Two 15 × 24 × 5 mm bearings share a motor shaft, and something must hold their inner rings apart and pass the clamping force between them. Taking the lower ring's upper face as zero, the upper ring starts at 3.0 mm.

The inner rings are 17.9 mm across. The shaft is 14.99 mm, with a 0.3 mm lead-in at its end. Around the part stands a fixed bore of 18.2 mm. The distance between the rings also sets how far a preload washer is squeezed, so it must hold within a few hundredths.

The clamp is up to about 1,000 N, and the part turns with the shaft at up to 5,290 rpm. When the shaft is drawn out for cleaning, the part stays behind loose, and the returning shaft must find it. Make 1,500 a year.

Length is the size that matters: 3.0 mm, held to 0.02 mm, because any error goes straight into the washer's squeeze. The ring is turned and bored from stainless 303 bar, parted off long and faced to length. The steel cuts cleanly and needs no coat that would alter the length.

The outside is 17.5 mm, inside the bearing rings' 17.9 mm and 0.35 mm a side clear of the fixed bore. The same clearance limits how far the loose spacer can drop off centre. Its bore is 15.1 mm with 0.3 mm bevels at both ends. Together with the shaft's own 0.3 mm lead-in they catch an offset of about 0.65 mm, so the shaft always enters.

Outside the bevels the end faces still have 47 mm² each. At 1,000 N that is 21 MPa, which steel takes without settling.

The model, in CadQuery:

```python
"""Bearing spacer. Carries the clamping force from one inner ring to the other, and so sets the preload washer's room."""

import cadquery as cq

LEAD_IN = 0.3
SPACER_BORE, SPACER_D, SPACER_L = 15.1, 17.5, 3

spacer = (
    cq.Workplane("XY")
    .circle(SPACER_D / 2)
    .circle(SPACER_BORE / 2)
    .extrude(SPACER_L)
    .edges(cq.selectors.RadiusNthSelector(0))
    .chamfer(LEAD_IN)
)

result = spacer
```
